- Holds a magnetic encoder's reader beside its ring, inside a motor. Datum: the stator frame's rear face, distances rearward.
- Encoder ring: 127.3 mm across, from 1 to 11. The gap to the reader must be 0.5 mm, without adjustment.
- Reader: 25 mm deep radially, 35 wide, 10 thick, level with the ring. Two M3 screws, 28 mm apart and 17 mm behind its sensing face, enter from the front and reach 5 mm past it.
- Stator frame: two M4 threads on a 217 mm circle, 12° apart, inside a skirt with a 226 mm bore, which reaches back to 21.5.
- Cover: floor at 22; its spigot, 219 mm inside, comes forward to 12, and so does a 128 mm collar in the middle.
- The mount goes in from the rear with the ring already fitted.
- 200 a year.

The gap has to come right by itself, so the mount takes its radius from the skirt. Its foot ends in an arc of 112.95 mm radius, 0.05 mm under the bore, and is pressed outward against the skirt while its screws are tightened. That puts the part 0.05 mm further out than if it were centred in the bore, and with the web's face 23.8 mm from the middle of the arc the gap would come to 0.55 mm. So the face stands 0.05 mm nearer the ring, at 23.85 mm, and the reader's threads move with it: 113 - 23.85 - 25 - 63.65 = 0.5 mm. A 0.6 mm chamfer starts the arc into the skirt.

The shape is a step. A 6 mm shelf lies behind the reader, from 11 to 17, and holds its two M3 threads. A 10 mm web stands against the reader's back. A 6 mm foot with two 4.5 mm holes sits on the frame; it is cut low so that the screw heads clear the cover's spigot. The shelf's tip stays 2 mm outside the cover's collar, and 5 mm remains to the cover's floor.

Loads are tiny. At 200 a year it is milled from 6061-T6: seat, foot and arc in one set-up, so that the radius which sets the gap is cut together with the seat.

CAD program (CadQuery, mm):

```python
"""Reader mount. z is the motor's axis and points forward; the stator frame's rear face, the brief's datum, lies at z = 22.
x points outward through the middle of the reader."""

import math
import cadquery as cq

CLEARANCE = {3: 3.4, 4: 4.5, 5: 5.5, 6: 6.6, 8: 9}
SPIGOT_FIT = 0.1


def polar(r, angle):
    return (r * math.cos(math.radians(angle)), r * math.sin(math.radians(angle)))


DRUM_END = 147
WALL_T = 15  # the housing's front wall, against which the stator frame's front end stands
WALL_AT = DRUM_END - WALL_T
COVER_SPIGOT_L = 10
MAZE_END_GAP = 1
FRAME_L = 110
FRAME_AT = WALL_AT - FRAME_L
SKIRT_BORE = 226
LEDGE_PCD = 217
LEDGE_SCREW = 4
NUT_W = 18
NUT_AT = -17
MAZE_RING_AT = NUT_AT + NUT_W
MAZE_RING_T = COVER_SPIGOT_L + MAZE_END_GAP - MAZE_RING_AT
SCALE_D = 127.3
SCALE_GAP = 0.5
SCALE_AT = MAZE_RING_AT + MAZE_RING_T
READER_W = 35
READER_DEPTH = 25
READER_FACE = SCALE_D / 2 + SCALE_GAP - SPIGOT_FIT / 2  # pressed against the skirt, the mount sits that much further out
READER_BACK = READER_FACE + READER_DEPTH
READER_SCREW = 3
READER_SCREWS = [(READER_FACE + 17, side * 14) for side in (-1, 1)]
MOUNT_T, MOUNT_CORNER, MOUNT_EDGE = 6, 3, 0.6  # reader mount: a shelf behind the reader, a web for its back, and a foot on the stator frame
MOUNT_TIP, MOUNT_WEB_END, MOUNT_AT = READER_FACE + 2, READER_BACK + 10, SCALE_AT - MOUNT_T
FOOT_R = (SKIRT_BORE - SPIGOT_FIT) / 2  # the skirt guides the foot before the reader reaches its ring, and sets their gap
FOOT_ANGLES = (-6, 6)

reader_room = cq.Workplane("XY", origin=(0, 0, SCALE_AT)).box(
    2 * READER_BACK, 2 * READER_W, FRAME_AT, centered=(True, True, False)
)
# room for the screws' heads and the cover's spigot
spigot_room = cq.Workplane("XY", origin=(MOUNT_WEB_END, 0, FRAME_AT - MOUNT_T)).box(
    READER_W, 2 * READER_W, -FRAME_AT, centered=(False, True, False)
) if False else cq.Workplane("XY", origin=(MOUNT_WEB_END, 0, -MOUNT_T)).box(
    READER_W, 2 * READER_W, FRAME_AT, centered=(False, True, False)
)

mount = (
    cq.Workplane("XY", origin=(MOUNT_TIP, 0, MOUNT_AT))
    .box(FOOT_R, READER_W, FRAME_AT - MOUNT_AT, centered=(False, True, False))
    .edges("|Z")
    .fillet(MOUNT_CORNER)
    .intersect(cq.Workplane("XY", origin=(0, 0, MOUNT_AT)).circle(FOOT_R).extrude(FRAME_AT - MOUNT_AT))
    .cut(reader_room)
    .cut(spigot_room)
)
mount = mount.faces(">Z").edges("%CIRCLE").chamfer(MOUNT_EDGE)
mount = (
    mount.faces(">Z")
    .workplane(origin=(0, 0, FRAME_AT))
    .pushPoints(READER_SCREWS)
    .hole(READER_SCREW)
    .pushPoints([polar(LEDGE_PCD / 2, a) for a in FOOT_ANGLES])
    .hole(CLEARANCE[LEDGE_SCREW])
)

result = mount
```
